The upper run of a crawler's track rests on small rollers, and each turns on two plain bearings. Please design that bearing, 1,600 a year.

Measured outward from the roller's middle, the roller offers a 46 mm bore from 9 to 41 mm, then a recess of 54 mm diameter. The fixed shaft is 39.8 mm, with two flats 1 mm deep along it, clear of the loaded side, that lead the oil outward through the bearing. A steel collar, 48 mm across, stands on the shaft with its face at 45.25; the part must run against it when the roller is pushed sideways, with 0.25 mm of play at rest. Oil lies on the inner side and must also get past to a seal round the collar.

One bearing takes 3 kN across and 2 kN along the shaft, at about 230 rpm.

Both loads are light: 3 kN over 40 x 36 mm is 2.1 MPa, and 2 kN on the ring where flange and collar meet is a little over 4 MPa. Phosphor bronze runs well on steel in oil at these figures, and it turns cleanly from bar.

The sleeve fills the whole seat and ends level with the oil room, 36 mm long in all. Its outside is 46.09 mm, a press fit that closes the 40 mm bore slightly and leaves about 0.1 mm to run in. A 52 mm flange, 4 mm thick, faces the collar. A side push therefore drives the sleeve further into its seat, not out of it.

A groove milled across the flange, 1 mm deep and 4 wide, lets oil through to the seal even when the faces touch.

The model, in build123d:

```python
"""Top bush. z = 0 is the thrust face, 45 mm out from the roller's middle; Z runs inward, toward that middle."""

from typing import NamedTuple
from build123d import *

PRESS = 0.09


class Bearing(NamedTuple):
    """The diameters inside a wheel. Side load runs from the shell through a bush's flange onto the collar, and presses the bush into its seat."""
    journal: float
    seat: float  # of collar and cover on the shaft
    bush: float
    flange: float
    collar: float
    seal: float  # floating face seal, whose bore clears the collar by 1
    cover: float
    oil_room: float
    flats: float  # across the shaft's ends


LIGHT = Bearing(journal=40, seat=32, bush=46, flange=52, collar=48, seal=66, cover=76, oil_room=54, flats=25)  # top rollers
BUSH_L = 36
BUSH_FLANGE_T = 4
OIL_GROOVE_R = 2.5
OIL_GROOVE_DEEP = 1


def outline(points, plane=Plane.XY):
    """A sketch through corners (x, y); a third number rounds that corner."""
    with BuildSketch(plane) as sketch:
        with BuildLine():
            Polyline(*[p[:2] for p in points], close=True)
        make_face()
        for x, y, r in (p for p in points if len(p) == 3):
            fillet(sketch.vertices().sort_by_distance((x, y, 0))[0], r)
    return sketch.sketch


def half_section(points):
    """A sketch of (radius, height) corners, to be revolved about Z."""
    return outline(points, Plane.XZ)


bearing = LIGHT

r, bore, flange = (bearing.bush + PRESS) / 2, bearing.journal / 2, bearing.flange / 2
with BuildPart() as bush:
    revolve(half_section([(bore + 0.5, 0), (flange, 0), (flange, BUSH_FLANGE_T), (r, BUSH_FLANGE_T), (r, BUSH_L - 1), (r - 0.5, BUSH_L), (bore + 0.5, BUSH_L), (bore, BUSH_L - 0.5), (bore, 0.5)]), Axis.Z)
    with Locations((0, 0, OIL_GROOVE_DEEP - OIL_GROOVE_R)):
        Cylinder(OIL_GROOVE_R, 2 * bearing.flange, rotation=(0, 90, 0), mode=Mode.SUBTRACT)

result = bush.part
```
